The thumb works this lever to give each dose from a hand-held pipette: 500,000 strokes, up to 30 N at 51 mm from the pivot. All radii below are from the pivot axis.

- The pivot is a 4 mm pin between two cheeks, 15.9 mm apart there and 16.6 mm apart 25 mm further forward.
- A return spring coils round the pivot, 7.3 mm in diameter and 10.6 mm wide. It bears on a 3 × 16 mm knurled pin at 14 mm.
- A pawl and its spring, together 10.3 mm wide, hang on a 2 × 16 mm knurled pin at 27.5 mm. The pawl drives a rack.
- The rack and a leaf spring, each 5 mm wide, run upright through the lever on its mid-plane, 16.9 to 24.1 mm straight in front of the pivot axis. A steel strip 9.6 mm wide slides up and down there too, 30.3 to 30.6 mm in front of the axis. The lever must leave room for all three throughout the swing.
- The lever leaves the housing through a window 19.4 mm wide, in a wall from 36.8 to 39.2 mm radius. The window's flat ends stop it at ±7.5°. At 38 mm they lie 3.6 mm above and 3.7 mm below the lever's centreline, and close on it outwards by 4.5° and 1.5°.

The window must stay covered throughout the swing. We build 20,000 pipettes a year, one lever in each. They are wiped with isopropanol.

Pawl and return spring both sit on the mid-plane, so the lever is a fork: two legs with the mechanism between them and a paddle in front.

The legs bend most at the pawl pin, under 30 × (51 − 27.5) = 705 N·mm. There each is about 2.8 × 12 mm, which gives about 5 MPa. Glass-filled PA6 carries that easily. The corners where the legs meet the shield are sharper and need a life test.

The shield is an arc of 36.5 mm radius, 0.3 mm inside the wall. The window reaches 13.4° from the middle and the lever swings 7.5°, so it needs 20.9° a side and gets 22°. It is 23 mm wide over the 19.4 mm window. At the ends of the swing its upper and lower edges clear the sliding strip by only 0.3 mm, so it can't grow thicker inwards there.

The paddle is 18.8 mm wide, and its flanks match the window's ends, so it lands flat. It is cored from behind to avoid a thick lump, and the core reaches out to 53.5 mm. One that ended at 50.5 mm would stop 7.3 mm short of the tip and leave it solid, up to 6 mm thick, where it may sink or form voids. This one leaves 4.3 mm at the tip, about as much as at the paddle's sides.

Injection moulding forms it in one shot, with side cores for the pin holes. The pivot hole is 4.2 mm and turns freely; the other two are 0.02 to 0.03 mm under their pins for a press fit.

The part in CadQuery (millimetres):

```python
"""Dispensing lever."""

from math import cos, radians, sin, tan
import cadquery as cq

LENGTH = 200
DRAFT = 0.75
SLOPE = tan(radians(DRAFT))
PIVOT_D = 4
PADDLE_W = 18.8
PADDLE_T = 7.6
LEVER_L = 58
SHIELD_R, SHIELD_ARC, SHIELD_W = 36.5, 22, 23
PADDLE_SIDE = [(SHIELD_R - 1.5, -PADDLE_T / 2), (LEVER_L, -3.2), (LEVER_L, 2), (SHIELD_R - 1.5, PADDLE_T / 2)]
LEG_GAP, LEG_T, SPRING_PIN_R, PAWL_PIN_R = 11, 2.7, 14, 27.5
SPRING_PIN_D = 3
PAWL_PIN_D = 2
LEVER_HOLES = [(0, PIVOT_D + 0.2), (SPRING_PIN_R, SPRING_PIN_D - 0.03), (PAWL_PIN_R, PAWL_PIN_D - 0.02)]


def polar(r, angle):
    return (r * cos(radians(angle)), r * sin(radians(angle)))


def wedge(width, widest, back, front):
    """A tall prism that gives side faces their draft: it narrows both ways from x = widest."""
    side = [(x, width / 2 - SLOPE * abs(x - widest)) for x in sorted({back, widest, front})]
    outline = [(x, -y) for x, y in side] + side[::-1]
    return cq.Workplane("XY").polyline(outline).close().extrude(1.1 * LENGTH, both=True)


def on_rim(edge):
    """Whether an edge runs along the paddle's sides or its tip, clear of the shield."""
    c = edge.Center()
    return c.x > LEVER_L - 0.3 or (c.x > root + 3 and abs(c.y) > 1)


root = SHIELD_R - 3
plan = (
    cq.Workplane("XY")
    .polyline([
        (root, -PADDLE_W / 2),
        (LEVER_L - 0.2, 0.5 - PADDLE_W / 2),
        (LEVER_L - 0.2, PADDLE_W / 2 - 0.5),
        (root, PADDLE_W / 2),
    ])
    .close()
    .extrude(10, both=True)
    .edges("|Z and >X")
    .fillet(2.5)
)
paddle = (
    cq.Workplane("XZ")
    .polyline(PADDLE_SIDE)
    .close()
    .extrude(PADDLE_W, both=True)
    .faces(">X")
    .edges(">Z")
    .fillet(3)
    .intersect(plan)
    .edges("not |Z")
    .filter(on_rim)
    .fillet(0.8)
)

legs = (
    cq.Workplane("XZ")
    .circle(3.7)
    .extrude(PADDLE_W, both=True)
    .polyline([(-0.3, 3.68), (-0.3, -3.68), (root + 1.5, -6.7), (root + 1.5, 6.7)])
    .close()
    .extrude(PADDLE_W, both=True)
    .intersect(wedge(LEG_GAP + 2 * LEG_T, root, -5, 40))
    .cut(wedge(LEG_GAP + 40 * SLOPE, -5, -5, 40))
)

# the shield shuts the window from inside
shield = (
    cq.Workplane("XZ")
    .moveTo(*polar(SHIELD_R, -SHIELD_ARC))
    .threePointArc((SHIELD_R, 0), polar(SHIELD_R, SHIELD_ARC))
    .lineTo(*polar(SHIELD_R - 1, SHIELD_ARC))
    .threePointArc((SHIELD_R - 2.2, 0), polar(SHIELD_R - 1, -SHIELD_ARC))
    .close()
    .extrude(SHIELD_W / 2, both=True)
)

# cored from behind, to 4.3 mm from the tip
core = (
    cq.Workplane("YZ", origin=(root, 0, 0))
    .rect(LEG_GAP - 0.8, 3.2)
    .extrude(20, taper=2.5)
)

lever = legs.union(shield).union(paddle).cut(core)
for x, d in LEVER_HOLES:
    lever = lever.cut(cq.Workplane("XZ").moveTo(x, 0).circle(d / 2).extrude(PADDLE_W, both=True))

result = lever
```
